A compression spring presses each drive wheel of an indoor robot to the floor. I need the piece that holds the spring's upper end.

Take the middle of the spring's upper end as the origin. Two upright pillars, 7 mm across flats with M4 threads in their tops, stand 58 mm either side of it along the robot, their tops level with the spring's end. The spring is 19 mm outside and 14 inside, and must not wander sideways. It pushes up with 160 N at rest and 186 N when the wheel is fully up. It is 20 mm longer when free, so fitting the piece has to compress it.

The tyre's inner face runs 19 mm outboard of the pillars' line. We need 120 a year.

This is a short beam in bending: 186 N in the middle of a 116 mm span gives 5.4 N m. I cut it from 6 mm mild steel, 20 wide and 130 long, and zinc plate it. At the middle a tapped M8 hole leaves 12 mm of width, so the stress is 5,400 / 72 = 75 MPa, well within mild steel.

That M8 thread takes a cap screw from below. Its 13 mm head sits inside the spring's 14 mm bore and keeps the end centred, with no turned seat to make. Two 4.5 mm holes pass the M4 screws, which draw the bar down the last few millimetres onto the pillars, against the spring. The 20 mm width leaves 9 mm to the tyre.

CAD program (CadQuery, mm):

```python
"""Spring bar. Its two screws draw it down onto its pillars against the spring, which sits round a screw's head at each end."""

import cadquery as cq

CLEAR = {2: 2.4, 2.5: 2.9, 3: 3.4, 4: 4.5, 5: 5.5, 6: 6.6, 8: 9}  # ISO 273 clearance holes

SPRING_BAR, SPRING_PILLARS = (20, 130, 6), [(0, -58), (0, 58)]

w, length, t = SPRING_BAR
bar = (
    cq.Workplane("XY")
    .box(w, length, t, centered=(True, True, False))
    .edges("|Z")
    .fillet(4)
    .faces(">Z")
    .workplane(origin=(0, 0, t))
    .pushPoints(SPRING_PILLARS)
    .hole(CLEAR[4])
    .faces(">Z")
    .workplane(origin=(0, 0, t))
    .hole(8)  # tapped
)

result = bar
```
